The rear castor of a 30 kg indoor robot trails on a sprung arm. One upright part has to stop the arm at its lowest position and guide the spring above it. Heights are from the top of the chassis plate.

- Foot: a 4 mm steel plate with a 6.6 mm hole, reached from below.
- Arm: 3 mm sheet whose underside must rest at 38 mm. It has a slot of 15 x 11 mm, long way fore and aft, and swings up 8.3 degrees about a pivot 34 mm ahead, at 55 mm.
- Spring: 26 mm outside, 53 mm long when free. It is held between 41 and 79 mm, pushes with about 245 N there and with about 330 N at full lift.
- Spring cap: its 10.2 mm bore slides over this part. At full lift the arm meets the rear edge of its 18 mm sleeve, 42.5 mm behind the pivot, and stops there. The castor wheel then stands about 133 mm behind the pivot and may bear the robot's whole weight. Its 3 mm end wall, with a 5.5 mm hole, must come to rest at 79 mm.
- The fitter has to compress the spring with hand tools only.
- 20 a year.

The arm needs a firm stop at 38 mm and free passage above it, so this is a stepped pillar, turned from C45 and blackened. The lower 18 mm diameter ends in a shoulder at 38 mm. It is wider than the 15 x 11 slot, so the arm lands on it.

The stem above measures 9.95 mm. It slides in the cap's 10.2 bore and leaves about 0.5 mm on each side in the slot. It ends at 79 mm, where the cap seats.

Compressing the spring by hand sets the thread in the top. The spring must come down 53 - 38 = 15 mm. An M5 x 20 screw reaches 17 mm below the cap's end wall, so it already bites 2 mm when the spring is free and then draws it home. The thread is therefore 19 mm deep. The screw also holds the arm's upper stop. With all 30 kg, or 294 N, on the castor, the arm presses on the cap's sleeve with (294 x 133 - 330 x 34) / 42.5 = about 660 N. With the spring's 330 N that makes 990 N, and the screw's 14 mm² stress area sees about 70 MPa, far below the 580 MPa proof stress of class 8.8.

An M6 thread, 12 mm deep, holds the foot.

The part in CadQuery (millimetres):

```python
"""Spring guide. The spring holds the castor arm on its shoulder."""

import cadquery as cq

CHASSIS_Z = 28
CHASSIS_T = 4
CHASSIS_TOP = CHASSIS_Z + CHASSIS_T
CASTOR_H = 70
GUIDE_D = 18
STEM_D = 10
GUIDE_TOP = 111
GUIDE_TAP = 19


def turned(outside):
    """Revolves a profile of (diameter, z) about z; the list rises in z."""
    points = [(d / 2, z) for d, z in outside]
    axis = [(0, outside[-1][1]), (0, outside[0][1])]
    return cq.Workplane("XZ").polyline(points + axis).close().revolve(360, (0, 0), (0, 1))


POST_TAP = 12
GUIDE_L = GUIDE_TOP - CHASSIS_TOP
SPRING_GUIDE = [
    (GUIDE_D - 1, 0),
    (GUIDE_D, 0.5),
    (GUIDE_D, CASTOR_H - CHASSIS_TOP),
    (STEM_D - 0.05, CASTOR_H - CHASSIS_TOP),
    (STEM_D - 0.05, GUIDE_L - 0.5),
    (STEM_D - 1.05, GUIDE_L),
]

post_tap = cq.Workplane("XY").circle(6 / 2).extrude(POST_TAP)
guide_tap = cq.Workplane("XY").workplane(offset=GUIDE_L - GUIDE_TAP).circle(5 / 2).extrude(GUIDE_TAP)

guide = turned(SPRING_GUIDE).cut(post_tap).cut(guide_tap)

result = guide
```
